- This piece houses and guides a cable chain between the two beams of a robot track. Six in a row make one run; 720 a year.
- Chain: 244 wide, 50 high, about 7 kg/m. Between its side links, each 20 wide, its underside lies 4 higher. Its upper run slides on its lower run and must not fall off sideways. It needs 4 of play each side.
- Supports: cross members 100 wide, at 1,180 pitch. Neighbouring pieces meet on their centre lines. Datum: the members' top face and the track's centre line.
- Threads: M6 in each member at 60 either side of the track's centre line and 20 either side of the member's.
- The beams' inner sides are 230 from the centre line. On one side a pad, still without its rack, narrows the way in from above to 205; its top is 185 above the members. Over the last piece a switch flag on the other side narrows it to 200, from 200 to 215 above the members.
- The neighbouring flat trough lies 125 above the members.
- Dust and spatter fall in from above.

Two chain runs stacked are 100 high, so the side walls must rise beyond that. I fold a trough from 2.66 mm DC01 sheet, 252 wide inside: the chain's 244 plus 4 each side. Its lips lie 125 above the members, level with the flat trough. The walls stand about 22 above the top of the upper run and hold it on the lower one.

The lips turn outward by 74. They stiffen the long walls and cover most of the gap to the beams. Overall width is 406, or 203 each side, which drops past the pad with 2 to spare. The last piece would hit the flag by 3, so it passes the flag shifted 6 toward the pad's side, and shifts back in the 15 of height between flag and pad.

Length is 1,179, leaving 1 mm to the next piece. Four 7.5 holes take M6 screws with some play, because the members are welded in place. The screws need button heads: these are 3.3 high and stay under the raised part of the chain's underside. Cutting and four bends make the whole piece, with no seam inside for the chain to catch on.

The part in OpenSCAD (millimetres):

```openscad
// Channel.

$fn = 96;

SHEET_12 = 2.66;
BEAM_IN = 230;
BEAM_BOTTOM = 65;
TROUGH_Z = 240;
TROUGH_SCREW_Y = 20;
RACK_PAD_W = 25;
CHAIN_W = 244;
CHAIN_PLAY = 4;
CHANNEL_L = 1180;
CHANNEL_SCREW_X = 60;
LOW_MEMBER_H = 50;
CHANNEL_Z = BEAM_BOTTOM + LOW_MEMBER_H;
BEND_R = 3;  // inner radius
eps = 0.01;

GUIDE_HALF = CHAIN_W / 2 + CHAIN_PLAY;

function arc(centre, r, from, to, steps = $fn / 4) =
    [for (i = [0 : steps])
        let (a = from + (to - from) * i / steps)
        centre + r * [cos(a), sin(a)]];

// Half of the folded sheet, from the middle of the floor to the edge of the flange.
module half_profile(half, w, h, t, r) {
    low = [w - t - r, t + r];
    high = [w + r, h - r];
    polygon(concat(
        [[-eps, 0]],
        arc(low, r + t, -90, 0),
        arc(high, r, 180, 90),
        [[half, h], [half, h + t]],
        arc(high, r + t, 90, 180),
        arc(low, r, 0, -90),
        [[-eps, t]]
    ));
}

// Its walls keep the upper run on the lower one when it glides.
module channel() {
    half = BEAM_IN - RACK_PAD_W - 2;
    w = GUIDE_HALF + SHEET_12;
    h = TROUGH_Z - CHANNEL_Z;

    difference() {
        rotate([90, 0, 0])
            linear_extrude(CHANNEL_L - 1, center = true)
                for (side = [0, 1])
                    mirror([side, 0])
                        half_profile(half, w, h, SHEET_12, BEND_R);

        for (i = [-1, 1], j = [-1, 1])
            translate([i * CHANNEL_SCREW_X, j * (CHANNEL_L / 2 - TROUGH_SCREW_Y), -1])
                cylinder(d = 7.5, h = 6);
    }
}

channel();
```
